- Upper plate of a welded box beam that carries an air cylinder over a machine.
- Datum: the piston rod's axis, on the beam's top face; X along the beam, Y to the back.
- The beam's front and back plates are 6 mm thick, 76 mm high at mid-span, with 118 mm between them. They run from x = -565 to +565 mm. The end plates stop 6 mm below the top.
- The lower plate is 6 mm thick, with a 52 mm hole on the rod's axis. The posts are 1,054 mm apart between centres.
- The cylinder bears down at mid-span with up to 2,950 N. Its 32 mm rod passes through, and may be set 3 mm off centre each way.
- The cylinder is screwed to a pad of 200 x 130 x 12 mm, with a 46 mm hole for the rod. The pad is welded on top of this plate, and lies over the edges of the front and back plates too.
- Oval grommets with bodies of 54 x 28 mm, long side along X, sit at (-492, -5) and (505, -20) mm.
- A valve block is held by M5 screws at (-257, -46) and (-257, -14) mm; there is no access from below.
- 60 a year.

This plate closes the box, so its outline follows from the beam: 1,130 x 118 mm, lying between the front and back plates and over the end plates. It is laser-cut from 6 mm S235, the thickness of the plates it is welded to.

The weakest section is at the rod. A 46 mm hole leaves 7 mm round the rod, or 4 mm when the cylinder is set fully to one side. Taken as simply supported, the beam sees 2,950 x 1,054/4 = 777 N·m there. With both holes deducted that is about 20 MPa, so the plate needs no stiffening.

Two slots of 54 x 28 mm take the grommets. The valve block's screws go into M5 threads cut in the plate, as no nut could be reached inside the closed beam. Only the upper edge of the outline is broken, by 0.3 mm, as a hand meets it at the beam's two ends; along the front and back plates it lies in the welds. No hand meets the lower edge once the beam is closed.

The model, in CadQuery:

```python
"""Gantry top."""

import cadquery as cq

EDGE_BREAK = 0.3  # on the cut edges of sheet and plate that a hand meets

GANTRY_W = 1130
GANTRY_D = 130
GANTRY_T = 6
ROD_HOLE = 46
HOSE_EXIT = (-492, -5)
CABLE_ENTRY = (505, -20)
OVAL_GROMMET = (50, 24)
OVAL_WALL = 2
BLOCK_X = -257
BLOCK_Y = -30
BLOCK_SCREWS = [(0, -16), (0, 16)]


def oval(rim):
    return [size + 2 * rim for size in OVAL_GROMMET]


result = (
    cq.Workplane("XY")
    .rect(GANTRY_W, GANTRY_D - 2 * GANTRY_T)
    .extrude(-GANTRY_T)
    .faces(">Z")
    .edges()
    .chamfer(EDGE_BREAK)
    .pushPoints([(0, 0)])
    .hole(ROD_HOLE)
    .pushPoints([HOSE_EXIT, CABLE_ENTRY])
    .slot2D(*oval(OVAL_WALL))
    .cutBlind(-GANTRY_T)
    .pushPoints([(BLOCK_X + x, BLOCK_Y + y) for x, y in BLOCK_SCREWS])
    .hole(5)
)
```
